A vertical ball screw hangs from a matched pair of angular-contact bearings in an aluminium plate. This part holds the bearings' outer rings down in their bore. Quantity: 20 a year, one per machine.

Measure from the screw's axis and the plate's top face, z = 0.

- The bearings are 32 mm outside and stand 0.2 mm proud of the plate. Only the outer ring may be touched; it may be loaded outside a diameter of 26 mm.
- A lock nut 25 mm across its corners turns with the screw, from 1 mm above the bearings upward.
- The plate has four M4 threads on a 30 mm square.
- A square of 50 mm is free round the axis, and 15 mm above the plate.

The weight on the screw pulls down, away from this part. If the machine drives down onto its lower stop, the screw pushes up with as much as 2,000 N. Indoors, dry, lightly greased.

Two diameters settle the bore. It must clear the 25 mm lock nut and still cover the outer ring, so it is 27 mm: 1 mm clear all round the nut, and a 2.5 mm band on the bearing.

The bearings stand 0.2 mm proud, so a flat plate clamps them before it could touch its support. No machined step is needed, and the part can be laser-cut complete from 4 mm 6061-T6 sheet and anodised.

The 2,000 N upward push puts 500 N on each of the four M4 screws. The cap is weakest across its middle, where only two strips are left beside the bore, each (42 - 27) / 2 = 7.5 mm wide. On either side of that line two screws hold down 1,000 N at 15 mm from it, and the bearing's edge pushes up with 1,000 N at 2 x 16 / π = 10.2 mm on average. In a cap 3 mm thick that makes 1,000 x (15 - 10.2) / (15 x 3² / 6) = 213 MPa. Yield is 240 MPa, which leaves a margin of only 1.1, too little for a load that can recur. So the cap is 4 mm thick, which brings the stress down to 120 MPa and the margin up to 2. Tightening the screws bends the cap in the same way: at the usual 2.5 N m an M4 pulls with about 2.5 / (0.2 x 0.004) = 3,100 N, six times its share of the push. So the screws must be tightened to only 0.5 N m, and set with medium thread lock. That is about 625 N each, which still holds the rings down against the push, and puts 120 x 625 / 500 = 150 MPa in the 4 mm cap, a margin of 1.6.

A 42 mm square with R6 corners leaves 6 mm from each hole's centre to the edges and fits the free space. The holes are 4.5 mm.

The model, in CadQuery:

```python
"""Bearing cap. The plate's top face, z = 0 in the brief, lies at z = 1441 here."""

import cadquery as cq

CLEARANCE = {2.5: 2.9, 3: 3.4, 4: 4.5, 5: 5.5, 6: 6.6, 8: 9, 10: 11}


def both(value, middle=0):
    return (middle - value, middle + value)


GUIDE_20_TOP = 30
BUFFER_H = 30
FOOT_H = 24
SLEEPER_T = 12
BED_Z = FOOT_H + SLEEPER_T
BEAM_H = 40
TRACK_PAD_SEAT = 10
RAIL_Z = BED_Z + BEAM_H + TRACK_PAD_SEAT
CARRIAGE_T = 15
CARRIAGE_Z = RAIL_Z + GUIDE_20_TOP
COLUMN = (0, 1598, CARRIAGE_Z + CARRIAGE_T)
DECK = (0, 1150, 732)
LIFT_RANGE = (-445, 685)
DECK_IN_COLUMN = DECK[2] - COLUMN[2]
SADDLE_Z = both(85, DECK_IN_COLUMN)
NUT_BRACKET_Z = (SADDLE_Z[1], SADDLE_Z[1] + 15)
THRUST_FACE = NUT_BRACKET_Z[1] + LIFT_RANGE[1] + BUFFER_H  # the screw hangs from the top of the column
THRUST_Z, BEARING_CAP_T, BEARING_CAP_SIDE, BEARING_SHOULDER = (THRUST_FACE, THRUST_FACE + 25), 4, 42, 27
THRUST_TOP = THRUST_Z[1] + 0.2  # the bearings stand proud of their plate, so that the cap clamps them
BEARING_CAP_SCREW_D = 4
BEARING_CAP_SCREWS = [(x, y) for x in both(15) for y in both(15)]

cap = (
    cq.Workplane("XY", origin=(0, 0, THRUST_TOP))
    .rect(BEARING_CAP_SIDE, BEARING_CAP_SIDE)
    .extrude(BEARING_CAP_T)
    .edges("|Z")
    .fillet(6)
    .faces(">Z")
    .workplane(origin=(0, 0, 0))
    .hole(BEARING_SHOULDER)
    .faces(">Z")
    .workplane(origin=(0, 0, 0))
    .pushPoints(BEARING_CAP_SCREWS)
    .hole(CLEARANCE[BEARING_CAP_SCREW_D])
)

result = cap
```
